Each pencil sharpener in a children's set needs one cutter, so 100,000 a year. Take the clamping screw's axis and the seat's floor as datum. The seat is 22.8 mm long, centred on the screw, and 1.2 mm deep; its back wall is 2.1 mm behind the axis. The screw is 1.7 mm thick with a 3.2 mm head. The pencil turns in a 22 degree cone whose top line lies 3.8 mm in front of the axis, parallel to the seat and 0.25 mm above its floor. That line starts 9.2 mm to one side of the screw and ends in the cone's tip 12 mm to the other. The edge has to lie under this line and peel wood and graphite, driven by a child's fingers, which push the cutter back towards the wall.

With its edge on the seat's floor, the blade cuts 0.25 mm deep, so the bevel belongs on the upper side. I use C45 strip, 0.46 mm thick, pierced and blanked while soft, hardened to 55 HRC for wear, then ground to a single 25 degree bevel.

The blade is 5.8 mm wide, with its hole 3.8 mm behind the edge. The back then stands 0.1 mm from the wall. The 1.9 mm hole gives the screw 0.1 mm too, so the blade can settle back and let the wall take the push.

At 22.4 mm long, it covers the cone's wide end and stops 0.8 mm short of the tip, where the pencil's point is only 0.3 mm thick. The bevel is 1 mm wide, so the screw's head clamps on the flat behind it.

The model, in FreeCAD:

```python
"""Blade. The origin is the middle of the edge, on the seat's floor; the screw's axis is at x = 3.8, towards the back wall."""

from math import radians, tan
import FreeCAD as App
import Part
from FreeCAD import Vector

BLADE_W, BLADE_L, BLADE_HOLE_D, BLADE_HOLE_X = 5.8, 22.4, 1.9, 3.8
BLADE_T = 0.46
BEVEL = 25

profile = Part.makePolygon([
    Vector(0, -BLADE_L / 2, 0),
    Vector(BLADE_W, -BLADE_L / 2, 0),
    Vector(BLADE_W, -BLADE_L / 2, BLADE_T),
    Vector(BLADE_T / tan(radians(BEVEL)), -BLADE_L / 2, BLADE_T),
    Vector(0, -BLADE_L / 2, 0),
])
blade = Part.Face(profile).extrude(Vector(0, BLADE_L, 0))
hole = Part.makeCylinder(BLADE_HOLE_D / 2, 2 * BLADE_T, Vector(BLADE_HOLE_X, 0, -BLADE_T / 2))
blade = blade.cut(hole)

result = blade
Part.show(result)
```
